A patient table rises on scissor arms whose free ends roll, and each of the four rollers needs a track. The rollers are 40 mm in diameter and 16 wide and travel 226 mm. As the patient moves from one end of the table to the other, the load on a roller changes from downward to upward, and with someone on the table's edge it can reach 8 kN. Nobody should feel a knock when it changes over. Two tracks are welded to a flat plate 25 mm below the roller's axis and two by their back to an upright beam; steel bars can back them on the free sides. 800 a year.

A roller that is pushed both down and up needs two running faces, and the play between them is the knock that the patient feels. So the track is a channel with the roller between its flanges, and the gap is held to 40.1 mm for a 40 mm roller.

No rolled section is that exact, and welding would pull it out of true anyway. Rolled 50 x 25 channel also has a web of only 5 mm, and its flanges taper to about 5 at the lip, which leaves nothing to mill there. So I start from flat bar, 50 x 25 mm in S355, saw it to 300 mm, mill a slot 38 mm wide and 19 deep, weld it in place and then mill both inner flanks. About 1 mm comes off each flange and leaves 4.95.

On its own such a flange would bend under 8 kN, so it relies on the steel welded behind it on both sides. The 25 mm legs cover the 16 mm roller and leave 2 mm between it and the web. The length holds the 226 mm of travel plus the roller's own 40, with 34 mm to spare. There are no holes, so it has no hand.

The part in CadQuery (millimetres):

```python
"""Roller channel. It runs along z with the back of its web on y = 0; in the table x is upright, and x = 0 is the middle of the slot."""

import cadquery as cq

BIG_ROLLER = (40, 12, 2, 12, 10)  # diameter, width, collar, stud, stud length
BIG_R = BIG_ROLLER[0] / 2
CHANNEL = (50, 25, 6)
CHANNEL_L = 300
CHANNEL_SLACK = 0.05
CHANNEL_SLOT = 2 * (BIG_R + CHANNEL_SLACK)  # milled after welding, so that a roller changes flanks without a knock

width, leg, wall = CHANNEL
slot = (
    cq.Workplane("XY")
    .box(CHANNEL_SLOT, leg, CHANNEL_L, centered=(True, False, True))
    .translate((0, wall, 0))
)

result = (
    cq.Workplane("XY")
    .box(width, leg, CHANNEL_L, centered=(True, False, True))
    .cut(slot)
)
```
